A robot's wrist must stay level while the forearm rises and falls. A rod above the forearm holds it, running from a plate at the elbow to a lug on the wrist.

- Centre distance: 1,240 mm, axes parallel, both ends on one middle plane.
- Elbow end: carries a pressed-in 50 mm pin, gripped over 36 mm. The elbow plate's face is 22 mm from the middle plane, and the middle of its bearings 50 mm.
- Wrist end: turns on the wrist's 50 mm pin, with two 50 × 72 × 15 taper roller bearings and two 72 mm seals, 7 mm wide. The wrist lug's face is 32 mm from the middle plane.
- Forces in an emergency stop: 7.5 kN pull, 4 kN push.
- The rod rides on the moving arm, so its mass counts.
- 300 are needed each year, for dusty halls.

The force runs straight between the pivots, so the rod is straight. Its section is an I, 56 mm deep and 32 mm wide, with a 10 mm web. Four pockets 234 mm long in each side take out the metal that does little, and solid ribs remain between them.

At a pocket about 1,000 mm² is left, so 7.5 kN gives 7.5 MPa. But the elbow plate's bearings hold the pin 50 mm to one side of the middle plane, so the pull can also bend the rod sideways, by 375 N·m at most. On a section modulus of about 3,450 mm³ that is 109 MPa, and 116 MPa in all; ductile iron yields at about 250 MPa. Buckling sideways is further off: π²EI/L² comes to about 60 kN, against a push of 4 kN.

It is sand cast in ductile iron, which forms eye, lug and pockets in one piece, and both ends are then bored. The bearing eye is 56 mm wide and the pin's lug 36 mm, each 4 mm clear of its neighbour. The lug is 84 mm across, which leaves 17 mm of wall round the pin. Three 7 mm holes on the centreline clamp the casting for machining.

The part in CadQuery (millimetres):

```python
"""Upper link."""

import cadquery as cq

FOREARM = 1240
DRAFT = 1.5
LEAD_IN = 0.8

# taper roller bearing 32910
BEARING_BORE = 50
BEARING_OUTER = 72
BEARING_WIDTH = 15
SEAL_ROOM = 8
CUP_PRESS = 0.05
EYE_R = 45
EYE_W = 56
LUG_W = 36
UPPER_LUG_R = 42

# One half of the I-section, from the parting to +Y
half = (
    cq.Workplane("ZX", origin=(FOREARM / 2, 0, 0))
    .rect(56, FOREARM)
    .extrude(16, taper=DRAFT)
    .faces(">Y")
    .edges("|X")
    .fillet(3)
)

# A cast recess with the outline (X, Z) at its mouth
web = cq.Sketch().rect(234, 36).vertices().fillet(10)
dish = (
    cq.Workplane("XZ", origin=(234 / 2, 17, 0))
    .placeSketch(web)
    .extrude(12, taper=DRAFT)
    .faces("<Y")
    .edges()
    .fillet(4)
)
for x in range(95, 1000, 272):
    half = half.cut(dish.translate((x, 0, 0)))

# Cast bosses that narrow away from the parting
for x, radius, width in ((FOREARM, EYE_R, EYE_W), (0, UPPER_LUG_R, LUG_W)):
    boss = cq.Workplane("ZX", origin=(x, 0, 0)).circle(radius).extrude(width / 2, taper=DRAFT)
    half = half.union(boss)

link = half.mirror("XZ", union=True)

# A bore for a link pin, with a lead-in
r, y = BEARING_BORE / 2, LUG_W / 2
pin_bore = (
    cq.Workplane("XY")
    .polyline([(0, -y), (r + LEAD_IN, -y), (r, -y + LEAD_IN), (r, y), (0, y)])
    .close()
    .revolve(360, (0, 0), (0, 1))
)

# Two bearing seats with a shoulder between them
r, y = (BEARING_OUTER - CUP_PRESS) / 2, EYE_W / 2
shoulder_r = (BEARING_OUTER - 6) / 2
shoulder_y = y - BEARING_WIDTH - SEAL_ROOM
eye_bore = (
    cq.Workplane("XY", origin=(FOREARM, 0, 0))
    .polyline([
        (0, -y),
        (r + LEAD_IN, -y),
        (r, -y + LEAD_IN),
        (r, -shoulder_y),
        (shoulder_r, -shoulder_y),
        (shoulder_r, shoulder_y),
        (r, shoulder_y),
        (r, y - LEAD_IN),
        (r + LEAD_IN, y),
        (0, y),
    ])
    .close()
    .revolve(360, (0, 0), (0, 1))
)

clamping_holes = (
    cq.Workplane("XZ")
    .pushPoints([(x, 0) for x in (78, 620, 1162)])
    .circle(7 / 2)
    .extrude(17, both=True)
)

result = link.cut(pin_bore).cut(eye_bore).cut(clamping_holes)
```
